Background: a toy aircraft senses obstacles with four infrared lamps in its skin. Each needs a holder that aims it outward and keeps its light from leaking sideways into the body, where receivers sit. Datum: centre of the holder's outer face, in mm.

Requirements:
- Lamp: 3.0 round, 4.2 from flange to tip; flange 3.8 across and 1 thick; two legs 2.54 apart. It goes in from behind.
- Skin: a round opening of 4.46, split along its middle between two shells.
- Frame: on each side of the axis, centred 2.9 out, a hook 1.2 wide leaves a gap from 2.1 to 3.1 behind the face. Its barb half closes the gap 0.85 below the axis. At one of the four places a plain ledge at that height replaces the barb.
- A shrunk tube, 4.8 before shrinking, will close the back and needs something to grip.
- Pull from two 0.5 leads only.
- 400,000 a year.

Light must leave by the front alone, so the holder is a black tube. The colour must be carbon black, since many black dyes let infrared through. PP suits it: it moulds well this small and gives a little when the lamp is pressed in.

The tube is 4.4 mm across, to sit in the 4.46 mm opening. Its bore of 2.95 mm grips the 3.0 mm lamp, with a lead-in at the back. The lamp's flange stops against the rear end, 4.6 mm behind the face, so the tip lies 0.4 mm inside. A lip narrows the mouth to 2.3 mm round the lamp's dome.

Two flat ears, 6 mm across overall, 1.6 high and 0.8 thick, start 2.2 mm behind the face. They slide into the gaps at the frame's hooks and pass the barbs, which then hold them; at the fourth place they rest on the ledge. They also stop the sleeve from turning. The last 0.6 mm is stepped down to 3.9 mm, as a spigot for the shrunk tube. The mould parts behind the ears.

CAD program (CadQuery, mm):

```python
"""Emitter sleeve."""

import cadquery as cq

SLEEVE_D, SLEEVE_L, SLEEVE_BORE, SLEEVE_MOUTH, SLEEVE_LIP = 4.4, 4.6, 2.95, 2.3, 0.7
EAR_AT, EAR_T, EAR_W, EAR_H = 2.2, 0.8, 6, 1.6
SPIGOT_L = 0.6
LED_FLANGE_D = 3.8


def make_emitter_sleeve():
    """Its face lies on z = 0, and it looks along +z."""
    sleeve = (
        cq.Workplane("XY")
        .circle(SLEEVE_D / 2)
        .extrude(-(SLEEVE_L - SPIGOT_L))
        .faces(">Z")
        .edges()
        .fillet(0.3)
    )
    spigot = cq.Workplane("XY").circle(LED_FLANGE_D / 2 + 0.05).extrude(-SLEEVE_L)
    ears = (
        cq.Workplane("XY")
        .workplane(offset=-EAR_AT)
        .rect(EAR_W, EAR_H)
        .extrude(-EAR_T)
        .edges("|Z")
        .fillet(0.4)
    )
    bore = (
        cq.Workplane("XZ")
        .polyline([
            (0, 0),
            (SLEEVE_MOUTH / 2 + 0.2, 0),
            (SLEEVE_MOUTH / 2, -SLEEVE_LIP),
            (SLEEVE_BORE / 2, -1.2),
            (SLEEVE_BORE / 2, 0.3 - SLEEVE_L),
            (SLEEVE_BORE / 2 + 0.15, -SLEEVE_L),
            (0, -SLEEVE_L),
        ])
        .close()
        .revolve(360, (0, 0, 0), (0, 1, 0))
    )
    return sleeve.union(spigot).union(ears).cut(bore)


result = make_emitter_sleeve()
```
